An underwater inspection robot has a flat guard wing on each side, standing square to an upright side plate. Four of these parts join each wing to its plate.

Datum: the corner where the wing's underside meets the plate's outer face.
- Wing: 10 mm polyethylene, with a 5.5 mm hole 14 mm out from the plate.
- Side plate: 12 mm polyethylene, with a 5.5 mm hole 14 mm below the wing.
- Both holes lie in one plane square to the corner and take M5 screws.
- The plate is solid for 24 mm along the corner.
- Beside each wing's two middle joints, a thruster's upright duct, 101.6 mm across, passes through the wing. Its axis is 53 mm out from the plate and 53 mm along the corner from the holes.
- Crews lift the robot by the wing's edge. Each joint then takes up to 3 N m, up or down.
- Sea water, knocks, wet storage.
- 800 a year.

Two flat faces at a right angle, each with one hole, is what a standard angle section already gives. I saw it from 25 x 25 x 4 mm angle in 6061-T6 aluminium, drill it in a jig and anodise it against sea water. A bent or machined part would add work and gain nothing.

The length is 18 mm, which sits inside the plate's 24 mm of solid material. At the middle joints the leg's corner is 28 and 44 mm from the duct's axis, or 52.15 mm straight across, and so clears the duct by 1.35 mm. A longer bracket would lose that gap. The weakest section runs through a hole, where 12.5 mm of width is left: 12.5 x 4²/6 = 33 mm³. At 3 N m that gives 90 MPa, about a third of the alloy's yield.

With both holes 14 mm from the corner, an M5 nut under one leg clears the button head on the other by about 2.6 mm. The 25 mm legs leave 8 mm of metal beyond each hole. The holes are 5.5 mm, like those in the panels, so the joint can settle before it is tightened.

CAD program (FreeCAD, mm):

```python
"""Wing bracket. The origin is on the datum corner, level with the holes: x points out from the plate, y down from the wing, and z along the corner."""

import FreeCAD as App
import Part
from FreeCAD import Vector

CLEAR = {2: 2.4, 2.5: 2.9, 3: 3.4, 4: 4.5, 5: 5.5, 6: 6.6, 8: 8.2, 10: 10.2}  # clearance holes; 8 and 10 are for sealed fittings
BRACKET_LEG, BRACKET_T, BRACKET_W, BRACKET_HOLE = 25, 4, 18, 14

leg, t = BRACKET_LEG, BRACKET_T
corners = [(0, 0), (leg, 0), (leg, t), (t, t), (t, leg), (0, leg), (0, 0)]
profile = Part.Face(Part.makePolygon([Vector(x, y, -BRACKET_W / 2) for x, y in corners]))
bracket = profile.extrude(Vector(0, 0, BRACKET_W))

for origin, direction in (
    (Vector(BRACKET_HOLE, 0, 0), Vector(0, 1, 0)),
    (Vector(0, BRACKET_HOLE, 0), Vector(1, 0, 0)),
):
    bracket = bracket.cut(Part.makeCylinder(CLEAR[5] / 2, t, origin, direction))

result = bracket
Part.show(result)
```
